Two solenoids in the breaker, one that releases the closing latch and one that locks it, each need a seat on the same partition. One design should serve both: 2,000 a year.

The solenoid is a 34 x 34 mm block of 0.3 kg that stands upright. Its axis, the datum, is 25.5 mm from the partition's face. It has two M4 threads in its underside, 11 mm to each side of the axis. In one place that pair runs square to the partition, in the other parallel to it. M4 x 10 screws come from below, with heads 4 mm high. The stronger solenoid pushes upward with 80 N, so its seat is pushed down as much. Under one seat a gearbox lies 10.5 mm below the solenoid's underside. The partition is mild steel, and the frame is welded and powder coated.

A flat plate welded to the partition by one edge is enough. The reaction is 80 N x 25.5 mm = 2 N m. On a root 34 mm wide and 4 mm thick (modulus 91 mm³) that gives 22 MPa, little for S235.

Four millimetres also fits the height: plate and screw heads take 8 of the 10.5 mm above the gearbox, and the M4 x 10 screws keep 6 mm in the solenoid's thread.

The plate is 34 mm wide, like the solenoid, and 43.5 mm long, so it ends 1 mm beyond the solenoid's far side. Four 4.5 mm holes lie on a cross, 11 mm from the axis. Two are used in each place, so the solenoid can stand either way round and one part number does both jobs. It is a laser-cut blank without bends.

CAD program (CadQuery, mm):

```python
"""Coil shelf."""

import cadquery as cq

FRAME_T = 4
INNER_X = 41
INNER_BACK = INNER_X + FRAME_T
BUTTON_X = 70.5
COIL_W = 34


def coil_screws(x, y):
    return [(x - 11, y), (x + 11, y)]


def make_coil_shelf():
    x0, x1 = INNER_BACK - BUTTON_X, COIL_W / 2 + 1
    return (
        cq.Workplane("XY", origin=(x0, -COIL_W / 2, -FRAME_T))
        .box(x1 - x0, COIL_W, FRAME_T, centered=False)
        .faces(">Z")
        .workplane(origin=(0, 0, 0))
        .pushPoints([hole[::way] for hole in coil_screws(0, 0) for way in (1, -1)])  # the coil stands either way round
        .hole(4.5)
    )


result = make_coil_shelf()
```
